The motor driver of a vessel's wing works outside the hull and needs a dry housing at 100 m depth.

- Outside pressure: 10 bar of sea water.
- A lid closes the front. Its O-ring spigot is 88 mm across and 12 mm long, and six M5 screws sit on a 99 mm circle, two of them level with the axis.
- The driver hangs from the lid. Its foot is 76 × 36 mm and it stands 60 mm high. Leads need about 20 mm beyond it.
- Three M10 cable glands, 10 mm long, enter at the rear: 24 mm to each side and 14 mm below the axis, and on the centre line 26 mm below it.
- The rear face bolts to a plate with four M5 screws on a 96 mm circle, at 45° to the upright.
- The driver's heat must reach the sea.
- 50 a year.

A round can suits both the pressure and the O-ring, so the pod is turned from 6061-T6 bar in one piece with its floor. That leaves only one large seal, and aluminium passes the heat on to the water.

The 88 mm bore clears the driver's 84 mm diagonal. It is 93 mm deep: 12 for the spigot, 60 for the driver and 21 for leads. The mouth opens by 1 mm in radius over 2 mm, to lead the O-ring in.

Pressure asks for little. The 11 mm wall sees 1 × 55 / 11 = 5 MPa and the 12 mm floor about 10. The screws set the wall: M5 threads on the 99 mm circle have 3 mm of metal on each side. The rear threads run 12 mm deep, outside the bore, so they do not open into the dry space. The floor gives the glands full thread.

CAD program (CadQuery, mm):

```python
"""Driver pod. z = 0 is its rear face and z runs forward; y is up on the vessel."""

import cadquery as cq

DRIVER_D = 110
DRIVER_LONG = 105
DRIVER_GLANDS = [(24, -14), (-24, -14), (0, -26)]
POD_CIRCLE = 96
LID_CIRCLE = 99
PITCH = {3: 0.5, 4: 0.7, 5: 0.8, 6: 1, 8: 1.25, 10: 1.5, 12: 1.75, 16: 2}


def spun(*points):
    """The solid that an outline of (radius, z) gives when turned about z."""
    return cq.Workplane("XZ").polyline(points).close().revolve(360, (0, 0, 0), (0, 1, 0))


def tap(d, depth, places):
    """Blind tapped holes, with the tap drill's run-on and point."""
    core, floor = round(d - PITCH[d] + 0.01, 1) / 2, -depth - 2.5 * PITCH[d]
    tool = spun((0, 1), (d / 2, 1), (d / 2, -depth), (core, -depth), (core, floor), (0, floor - 0.6 * core)).val()
    return places.eachpoint(lambda loc: tool.moved(loc), True)


def make_driver_pod():
    outside = DRIVER_D / 2
    pod = spun(
        (0, 0),
        (outside - 1, 0),
        (outside, 1),
        (outside, DRIVER_LONG - 0.5),
        (outside - 0.5, DRIVER_LONG),
        (45, DRIVER_LONG),
        (44, DRIVER_LONG - 2),
        (44, 12),
        (0, 12),
    )
    glands = cq.Workplane("XY").pushPoints(DRIVER_GLANDS).circle(10 / 2).extrude(12)
    rear = cq.Workplane("XY").workplane(invert=True).polarArray(POD_CIRCLE / 2, 45, 360, 4)
    front = cq.Workplane("XY").workplane(offset=DRIVER_LONG).polarArray(LID_CIRCLE / 2, 0, 360, 6)
    return pod.cut(glands).cut(tap(5, 12, rear)).cut(tap(5, 12, front))


result = make_driver_pod()
```
